- Stands over a gauge opening in a cabinet front and carries a sponge strip that seals against a control box, so that spills run off outside.
- Datum: the front's outer face, and the underside of the box's top rim at height 0.
- The box is hung over the hood from the front. It is of 1 mm sheet, 19 mm deep and 106 mm wide inside.
- Sponge: self-adhesive, 16 mm wide, 3 mm thick; it should be squeezed by about a quarter.
- The gauge's opening in the front begins 16.5 mm below the rim.
- The front is 1 mm 304. No screw may pierce it here, since water would follow.
- Load: only the sponge's push.
- Water and ethanol. 600 a year.

A small angle does it: one leg flat on the front, the other standing out as a shelf for the sponge. The shelf's top lies 2.2 mm below the box's rim, so the 3 mm strip is squeezed by 27%.

The shelf stands out 16 mm, as wide as the strip, and stops 3 mm short of the inside of the box's face. The bend rounds off its first 3 mm, so the strip is glued and squeezed over the outer 13 mm. At 104 mm long it leaves 1 mm at each side, so the box goes on without scraping. A strip of the same length would leave these gaps open to a spill, so I ask the strip's designer to have it cut 108 mm long. It then stands 2 mm over each end of the shelf, and the box's sides press each end in by 1 mm. The flat leg reaches down 13.5 mm and ends 0.8 mm above the gauge's opening.

I make it of 1.5 mm 304, laser-cut and bent once. It can be spot-welded to the front, which needs no hole, and it takes water and ethanol without paint. The load is too small to set the thickness.

The part in FreeCAD (millimetres):

```python
"""Drip hood. Spot-welded over the gauge; its sponge seals the control box's top rim, so that a spill runs off down the outside.

x points up from the shelf's top, which lies 2.2 below the underside of the box's rim; z points out from the front's outer face."""

import math

import FreeCAD as App
import Part
from FreeCAD import Vector

BOX_D = 20
CLEAT_T = 1.5
CLEAT_W = 13.5
HOOD_L = 104  # leaves 1 at each side of the box; the sponge, cut 108 long, closes these gaps


def point(x, z):
    """A point of the profile, at the hood's low y end."""
    return Vector(x, -HOOD_L / 2, z)


t = CLEAT_T
height = BOX_D - 4
mid = math.sqrt(0.5)

# A right-angled flange with an inner radius of t.
profile = Part.Wire([
    Part.LineSegment(point(-CLEAT_W, 0), point(-2 * t, 0)).toShape(),
    Part.Arc(point(-2 * t, 0), point(-2 * t + 2 * t * mid, 2 * t - 2 * t * mid), point(0, 2 * t)).toShape(),
    Part.LineSegment(point(0, 2 * t), point(0, height)).toShape(),
    Part.LineSegment(point(0, height), point(-t, height)).toShape(),
    Part.LineSegment(point(-t, height), point(-t, 2 * t)).toShape(),
    Part.Arc(point(-t, 2 * t), point(-2 * t + t * mid, 2 * t - t * mid), point(-2 * t, t)).toShape(),
    Part.LineSegment(point(-2 * t, t), point(-CLEAT_W, t)).toShape(),
    Part.LineSegment(point(-CLEAT_W, t), point(-CLEAT_W, 0)).toShape(),
])
angle = Part.Face(profile).extrude(Vector(0, HOOD_L, 0))

result = angle
Part.show(result)
```
